- Ends the travel of a slider in both directions, 8 mm apart.
- It stands in the titanium floor of a channel. The floor is 1.2 mm thick, and its hole can be cut to suit. Heights count from the floor's underside, which lies flat on a cold plate, so nothing may stand below 0.
- The slider's underside runs at 1.5 mm. It has a closed slot 10 mm long, 2.6 mm wide and 1 mm deep.
- Worst load: 50 N along the slot, when a user pushes the slider by hand.
- Must not work upward into the slot.
- Vacuum, 1.4 K to 127 °C, strong magnetic field.
- 300 needed a year.

A slot of 10 mm and a travel of 8 mm call for a 2 mm pin. It ends at 2.3 mm, 0.2 mm short of the slot's roof, and a 0.2 mm chamfer leads it in. That leaves 0.6 mm of full cylinder to meet the slot's end.

A floor of 1.2 mm is thin for a plain pin, so this one has a head, 3.25 mm across and 0.7 mm high, fitted from below. The head bears upward against the remaining 0.4 mm of floor, so the pin cannot creep into the slot, and it stays 0.1 mm clear of the cold plate. Epoxy keeps it from dropping: the hole and its counterbore are cut 0.05 mm wider than the pin and its head, and the pin is glued in.

At 50 N, acting 0.6 mm above the floor, the pin bends to 30 / 0.785 = 38 MPa. Titanium grade 2 carries that easily and shrinks with the floor. The pin is turned in one piece.

CAD program (build123d, mm):

```python
"""Stop pin. Its origin is the middle of the head's underside, 0.1 mm above the floor's underside, from which the sizes in _Z count."""

from build123d import *

PLUG_D = 3.25
PLUG_Z = 0.1
PLUG_SEAT_Z = 0.8
STOP_D = 2
STOP_Z = 2.3
STOP_CHAMFER = 0.2
ON_FLOOR = (Align.CENTER, Align.CENTER, Align.MIN)

with BuildPart() as pin:
    Cylinder(PLUG_D / 2, PLUG_SEAT_Z - PLUG_Z, align=ON_FLOOR)
    Cylinder(STOP_D / 2, STOP_Z - PLUG_Z, align=ON_FLOOR)
    chamfer(pin.edges().sort_by(Axis.Z)[-1], STOP_CHAMFER)

result = pin.part
```
